Where a lamp's post meets its base, a brass-coloured collar has to finish the joint and keep the post central. The post is a tube 16 mm across with a 1 mm wall and a square-cut end; the base is a flat painted sheet with a 10.5 mm hole, through which a 10 mm pipe runs up inside the post and clamps everything together, so the post's full clamping force passes through the collar. It should show as a rim 25 to 40 mm across, must not scratch the paint around it, and is used in dry rooms; 40,000 are needed a year.

The clamping force has to go straight from post to base, so the middle of the ring is a flat floor lying on the base, with the post standing on it. Only the sheet's thickness is squeezed and nothing can bend.

Around the floor the sheet rises at 45 degrees to 2 mm. This makes a dish 17.2 mm across that keeps the 16 mm post central. From there it runs flat and turns down at 31 mm across. The turned edge stops 0.2 mm above the base, so it neither takes load nor marks the paint.

The material is 0.5 mm brass C260 strip, which forms easily and needs only lacquer for its colour. Blanking, piercing the 10.5 mm hole and pressing the shallow shape suit the quantity. The bends have inside radii of 1 mm, twice the thickness, so the strip is not creased.

The part in CadQuery (millimetres):

```python
"""Trim ring."""

import math

import cadquery as cq

THREAD_HOLE = 10.5
RING_D, RING_H = 31, 2
RING_T, RING_DISH = 0.5, 17.2  # the dish centres the post

MITRE = RING_T * math.tan(math.radians(22.5))  # the dish wall slopes at 45 degrees

# half section: x, z and corner radius
RING_TOP = [
    (THREAD_HOLE / 2, RING_T, 0),
    (RING_DISH / 2, RING_T, 2 * RING_T),
    (RING_DISH / 2 + RING_H - RING_T, RING_H, 3 * RING_T),
    (RING_D / 2, RING_H, 3 * RING_T),
    (RING_D / 2, 0.2, 0),
]
RING_UNDERSIDE = [
    (RING_D / 2 - RING_T, 0.2, 0),
    (RING_D / 2 - RING_T, RING_H - RING_T, 2 * RING_T),
    (RING_DISH / 2 + RING_H - RING_T + MITRE, RING_H - RING_T, 2 * RING_T),
    (RING_DISH / 2 + MITRE, 0, 3 * RING_T),
    (THREAD_HOLE / 2, 0, 0),
]

corners = RING_TOP + RING_UNDERSIDE
section = cq.Sketch().polygon([(x, z) for x, z, _ in corners + corners[:1]])
for x, z, radius in corners:
    if radius:
        section = (
            section.vertices(cq.selectors.NearestToPointSelector((x, z, 0)))
            .fillet(radius)
            .reset()
        )

result = cq.Workplane("XZ").placeSketch(section).revolve(360, (0, 0, 0), (0, 1, 0))
```
